- **Purpose:** presses a lock of hair, from a few strands to 7 mm thick, against the arm of a barrette's clasp.
- **Datum:** centre of the clasp base's back; x towards the hinge, z away from the hair.
- **Floors:** two flats on the base's underside start at x = ±17.9, z −2.4 and fall 13° outward. Each has an opening along its middle, up to 3.2 mm wide, which the spring's feet must bridge.
- **Anchors:** on each flat a prong 1.2 mm wide points outward, 1 mm clear of the floor, its tip 7.4 mm along. A stop stands at 7.8 mm.
- **Arm, shut:** slot 3.2 mm wide from x = −9.6 to 17.2; the arm's top face is at z −11.8 near the slot's middle, and the arm is 0.8 mm thick. Between x = −11.4 and −13.2 it steps up 2.5 mm towards the base; with no hair, a leg of the spring presses on this step and keeps the arm on the hooks.
- **Hooks:** at x ≈ −17 the spring must enter between two hooks 2.6 mm apart.
- **Duty:** 3,000 openings, in damp hair.
- **Quantity:** 200,000 a year.

The spring has to travel nearly 8 mm and still press on a few strands, which suits a long, thin bow. It is hard spring steel strip, 0.3 mm thick, blanked in a progressive die, bent on a multi-slide and mechanically zinc plated, as electroplating would charge steel this hard with hydrogen and could crack it.

The stem is 2.4 mm wide: it passes between the hooks and leaves 0.4 mm each side in the slot. The crown dips 0.9 mm below the arm's top face, so thin locks are bent into the slot. Legs at 40° and knees of 18 mm radius spread the bending.

Over the 45.2 mm span the stiffness is about 48 × 205,000 × 0.0054 / 45.2³ = 0.58 N/mm, or some 4.5 N on a 7 mm lock. Made to the shape it takes on the base, with legs at 37°, the spring would lie loose on its prongs. So each knee is bent 3° further, to 40°, and the free spring spans only 44.5 mm. This draws both eyes onto the prongs' roots and adds some 0.4 N, which makes about 4.9 N on that lock. Grip and set are still to be tested.

Flattening pushes each foot up to 2.5 mm outward, so the feet are not fixed. Each flares to 5.2 mm around an eye 1.5 × 3.6 mm. The 0.9 mm bar at its toe slides and rocks under the prong.

CAD program (CadQuery, mm):

```python
"""Leaf spring, as made, with its crown where it lies when fitted. The origin lies 0.1 above the brief's datum."""

from math import cos, radians, sin, tan
import cadquery as cq

BED_H = 0.1  # from the middle of the base's back up to the origin
BASE_T = 0.4
LEAN = 13
BASE_R = 80
LUG_DEPTH = 7.6
TAB_U = 5.7
TAB_W = 5.4
LEAF_T, LEAF_W, KNEE_R, LEG_SLOPE, CROWN_Z = 0.3, 2.4, 18, 40, 0.9
LEAF_FREE = 3  # fitting opens each knee by so many degrees, which keeps both eyes drawn onto the prongs' roots
TOE_U, FOOT_L, FOOT_W, TOE_BAR, EYE_L, EYE_W = 4.85, 5.5, 5.2, 0.9, 3.6, 1.5  # the feet rock freely and slide up to 2.5 outward
EDGE_R = 0.2  # usual corner of a punch
HALF_TURN = cq.Location((0, 0, 0), (0, 0, 1), 180)
HINGE_END = cq.Location((0, 0, -BED_H - BASE_R), (0, 1, 0), LEAN) * cq.Location((0, 0, BASE_R))
CATCH_END = HALF_TURN * HINGE_END


def on_end(end, u, depth):
    """A point on one of the base's flat ends."""
    return cq.Vector(*(end * cq.Location((u, 0, -depth))).toTuple()[0])


def rise(run, degrees):
    return run * tan(radians(degrees))


HEIGHT = TAB_W / 2 - on_end(CATCH_END, TAB_U, LUG_DEPTH).z  # of the origin above the table, when the shut barrette stands on its clasp


def free_toe():
    """The toe of the free spring, which has the same length of strip as the fitted one."""
    fitted_slope = LEG_SLOPE - LEAF_FREE
    toe = on_end(HINGE_END, TOE_U, BASE_T + LEAF_T / 2 * cos(radians(fitted_slope + LEAN)))
    crown = CROWN_Z - HEIGHT
    # The sharper knee takes strip from crown and leg alike, and its corner lies a little further from both
    shift = rise(KNEE_R, LEG_SLOPE / 2) - rise(KNEE_R, fitted_slope / 2) - KNEE_R * radians(LEAF_FREE) / 2
    knee = toe.x - rise(toe.z - crown, 90 - fitted_slope) + shift
    leg = (toe.z - crown) / sin(radians(fitted_slope)) + shift
    return cq.Vector(knee + leg * cos(radians(LEG_SLOPE)), 0, crown + leg * sin(radians(LEG_SLOPE)))


TOE = free_toe()
FOOT = cq.Location(TOE, cq.Vector(0, 1, 0), 180 - LEG_SLOPE)  # x runs from the leaf's toe along its leg


def leaf_line():
    """Leg, crown and leg."""
    crown = CROWN_Z - HEIGHT
    knee = TOE.x - rise(TOE.z - crown, 90 - LEG_SLOPE)
    bend = rise(KNEE_R, LEG_SLOPE / 2)  # from the knee's corner to either end of its arc
    leg_x = knee + bend * cos(radians(LEG_SLOPE))
    leg_z = crown + bend * sin(radians(LEG_SLOPE))
    return (
        cq.Workplane("XZ")
        .moveTo(TOE.x, TOE.z)
        .lineTo(leg_x, leg_z)
        .tangentArcPoint((knee - bend, crown), relative=False)
        .lineTo(bend - knee, crown)
        .tangentArcPoint((-leg_x, leg_z), relative=False)
        .lineTo(-TOE.x, TOE.z)
        .wire()
    )


def foot_plate():
    """A foot with its eye, flat on XY with the toe at the origin."""
    eye = (
        cq.Workplane("XY")
        .box(EYE_L, EYE_W, 2 * LEAF_T)
        .edges("|Z")
        .fillet(EDGE_R)
        .translate((TOE_BAR + EYE_L / 2, 0, 0))
    )
    return (
        cq.Workplane("XY")
        .polyline([
            (0, FOOT_W / 2),
            (TOE_BAR, FOOT_W / 2),
            (FOOT_L, LEAF_W / 2),
            (FOOT_L, -LEAF_W / 2),
            (TOE_BAR, -FOOT_W / 2),
            (0, -FOOT_W / 2),
        ])
        .close()
        .extrude(LEAF_T / 2, both=True)
        .edges("|Z")
        .edges(">>X[1]")
        .fillet(1)
        .edges("|Z")
        .edges("<X")
        .fillet(2 * EDGE_R)
        .cut(eye)
    )


leg_direction = cq.Vector(-cos(radians(LEG_SLOPE)), 0, -sin(radians(LEG_SLOPE)))
leaf = (
    cq.Workplane(cq.Plane(origin=TOE, xDir=(0, 1, 0), normal=leg_direction))
    .rect(LEAF_W, LEAF_T)
    .sweep(leaf_line())
)
room = cq.Workplane("XY").box(2 * FOOT_L, FOOT_W, 2 * LEAF_T).val()
plate = foot_plate().val()
for foot in (FOOT, HALF_TURN * FOOT):
    leaf = leaf.cut(cq.Workplane(obj=room.moved(foot)))
    leaf = leaf.union(cq.Workplane(obj=plate.moved(foot)))

result = leaf
```
